Please design the cover that keeps a ball screw's bearing pair in its seat.

Datum: the seat's outer face and the screw's axis. The bearing bore is 47 mm across and 32 mm deep, and the pair fills the inner 30 mm. The face has four M5 threads, 12 mm deep, on a 58 mm circle at 45°. A lock nut, 32 mm across, turns with the screw and stands 4 mm out of the face; the screw's end stands 7 mm out. The seat ends 34 mm above the axis, and 20 mm is free in front, up to the edge of a frame that passes 17.5 mm above the axis.

In normal work the screw pulls the bearing away from the cover. If the lift runs down onto its stops, the drive can push it outward with 20 kN. 1,200 a year.

The bearing ends 2 mm inside the face, so the cap needs a 2 mm spigot to reach its outer ring. I make the spigot 46.8 mm across, an easy fit in the 47 mm bore, with a small chamfer. The middle is open at 38 mm, which leaves 3 mm round the turning lock nut and clears the screw's end.

The flange is 68 mm across, as far as the seat's upper edge allows, and leaves metal outside the four 5.5 mm screw holes. It is 8 mm thick. In the fault case 20 kN pushes on the spigot about 8 mm inside the screw circle. Each M5 screw takes 5 kN. The flange bends most midway between the screws: on each half of the ring 10 kN acts 7.1 mm inside the line of its two screws, and two sections share these 71 N m. On a section 15 mm wide and 6 mm thick, 36 N m would make about 400 MPa, and normalised C45 yields at about 305 MPa, so a 6 mm flange would stay bent after the fault. At 8 mm the stress is about 225 MPa. M5 x 16 screws still hold in 8 mm of thread, and their heads end 13 mm out of the face, within the 20 mm that is free.

The whole shape is round, so it is turned from bar and parted off, and the holes are drilled in a jig.

CAD program (CadQuery, mm):

```python
"""Bearing cap."""

import math
import cadquery as cq

THRUST_D = 47
SEAT_THROAT = 38
CAP_D = 68
CAP_T = 8
CAP_SPIGOT = 2
CAP_PCD = 58
CLEAR = {3: 3.4, 4: 4.5, 5: 5.5, 6: 6.6, 8: 9, 10: 11, 12: 13.5}


def ring(diameter, count, start=0):
    return [(diameter / 2 * math.cos(a), diameter / 2 * math.sin(a)) for a in (math.radians(start + 360 * k / count) for k in range(count))]


spigot, r = (THRUST_D - 0.2) / 2, CAP_D / 2
result = (
    cq.Workplane("XZ")
    .polyline([(SEAT_THROAT / 2, -CAP_SPIGOT), (spigot - 0.4, -CAP_SPIGOT), (spigot, 0.4 - CAP_SPIGOT), (spigot, 0), (r, 0), (r, CAP_T - 0.5), (r - 0.5, CAP_T), (SEAT_THROAT / 2, CAP_T)])
    .close()
    .revolve(360, (0, 0, 0), (0, 1, 0))
    .copyWorkplane(cq.Workplane("XY", origin=(0, 0, CAP_T)))
    .pushPoints(ring(CAP_PCD, 4, 45))
    .hole(CLEAR[5], CAP_T)
)
```
